The lid of a boat's electronics pod needs a seal against 1 m of water. The lid comes off after every two-hour run, often on a wet deck, and the seal must stay with it. Its underside has a closed groove, 4.6 mm wide and 2 deep; the groove's centre line is a rectangle of 111.6 × 157.6 mm with corners of R38.8. Six M3 screws pull the lid down until its flat face meets the pod's rim, both of them painted plastic. They hold it in salt spray and sun, at up to about 50 °C inside. One per boat, 40 boats a year.

Six small screws on a plastic lid can't squeeze solid rubber evenly, so the seal is soft closed-cell EPDM foam, which takes up hardly any water. It is cut from sheet as one closed ring, with no joint to leak and no mould to pay for.

The ring is 3 mm thick in a groove 2 deep. When the faces meet it is squeezed by a third, and the lid's own face sets that squeeze, however hard the screws are turned. It is 3.5 mm wide, which leaves 0.55 mm at each side for the foam to spread. A self-adhesive back keeps it in the groove when the lid is lifted.

The model, in CadQuery:

```python
"""Hatch gasket."""

import cadquery as cq

GASKET_T = 3
GASKET_W = 3.5
HATCH_L = 134
HATCH_W = 180
HATCH_R = 50
HATCH_GASKET_INSET = 11.2


def hatch_plug(inset):
    return (
        cq.Workplane("XY")
        .rect(HATCH_L - 2 * inset, HATCH_W - 2 * inset)
        .extrude(GASKET_T)
        .edges("|Z")
        .fillet(HATCH_R - inset)
    )


def hatch_seal(width):
    return hatch_plug(HATCH_GASKET_INSET - width / 2).cut(
        hatch_plug(HATCH_GASKET_INSET + width / 2)
    )


result = hatch_seal(GASKET_W)
```
